Sixty drums a year are needed for the band brake that holds a press crank at the top of its stroke with about 107 N m. The drum sits on a 60 mm shaft end against a shoulder, taken here as datum, with an 18 x 11 mm key 45 mm long; the shaft stops 55 mm out, and a 78 mm end plate with bolt heads reaching 19 mm beyond the hub seat draws it up. The lined band is 50 mm wide, centred 28 mm out, and closes to 180 mm about a point 4 mm from the shaft axis, opposite the key and away from the band's two ends, at top dead centre; half a turn later it should be almost slack, it makes 180 to 400 W of heat, and the setter must also be able to turn the crank here with a 16 mm bar, without touching the bolts.

Cast iron suits a rubbing face that runs hot, and a sand casting gives the recess and hub with little machining.

The rim is 180 mm across and 56 mm wide, 3 mm more than the lining on each side. I turn it on a centre 4 mm from the bore, opposite the keyway. As the crank turns, the rim's centre moves 8 mm toward the band's ends, and the grip fades without any extra mechanism.

The seat is 56 mm long, 1 mm more than the shaft, so the end plate clamps the drum and not the shaft. Beyond the seat the hub runs on to 104 mm as a cup of 80 mm bore, which shrouds the plate and its bolts.

Four 17 mm holes through the cup's wall, 84 mm from the shoulder, take the bar just above the bolt heads. At the thin side of the offset the wall is still 13 mm.

The part in CadQuery (millimetres):

```python
"""Brake drum. The rim runs off centre, so that the band grips hardest as the crank nears the top, and runs almost free at the bottom."""

import cadquery as cq

DRUM_BORE = 60
DRUM_W = 56
DRUM_D = 180
DRUM_OFFSET = 4
DRUM_RIM, DRUM_HUB, DRUM_WEB = 156, 114, 26
DRUM_L, DRUM_CUP, TOMMY_HOLE, TOMMY_Z = 104, 80, 17, 84  # the hub shrouds the end bolts, and takes a bar of 16 to turn the crank
KEY_W, KEY_DEPTH = 18, 4.4

DRUM_OUTSIDE = [(DRUM_D / 2 - 1, 0), (DRUM_D / 2, 1), (DRUM_D / 2, DRUM_W - 1), (DRUM_D / 2 - 1, DRUM_W)]
DRUM_RECESS = [(DRUM_RIM / 2, DRUM_W), (DRUM_RIM / 2 - 2, DRUM_WEB), (DRUM_HUB / 2 + 3, DRUM_WEB), (DRUM_HUB / 2, DRUM_L)]
DRUM_INSIDE = [(DRUM_BORE / 2 + 1, 0), (DRUM_BORE / 2, 1), (DRUM_BORE / 2, DRUM_W), (DRUM_CUP / 2, DRUM_W), (DRUM_CUP / 2, DRUM_L - 1), (DRUM_CUP / 2 + 1, DRUM_L)]

drum = (
    cq.Workplane("XZ", origin=(0, -DRUM_OFFSET, 0))
    .polyline([(0, 0), *DRUM_OUTSIDE, *DRUM_RECESS, (0, DRUM_L)])
    .close()
    .revolve(360, (0, 0, 0), (0, 1, 0))
    .edges("%CIRCLE")
    .filter(lambda e: abs(e.Center().z - DRUM_WEB) < 0.01)
    .fillet(6)
)

inside = (
    cq.Workplane("XZ")
    .polyline([(0, 0), *DRUM_INSIDE, (0, DRUM_L)])
    .close()
    .revolve(360, (0, 0, 0), (0, 1, 0))
)

keyway = cq.Workplane("XY").box(KEY_W, DRUM_BORE / 2 + KEY_DEPTH, DRUM_W, centered=(True, False, False))

drum = drum.cut(inside).cut(keyway)

for plane in ("XZ", "YZ"):
    tommy_hole = (
        cq.Workplane(plane, origin=(0, 0, TOMMY_Z))
        .circle(TOMMY_HOLE / 2)
        .extrude(DRUM_HUB / 2 + DRUM_OFFSET + 2, both=True)
    )
    drum = drum.cut(tommy_hole)

result = drum
```
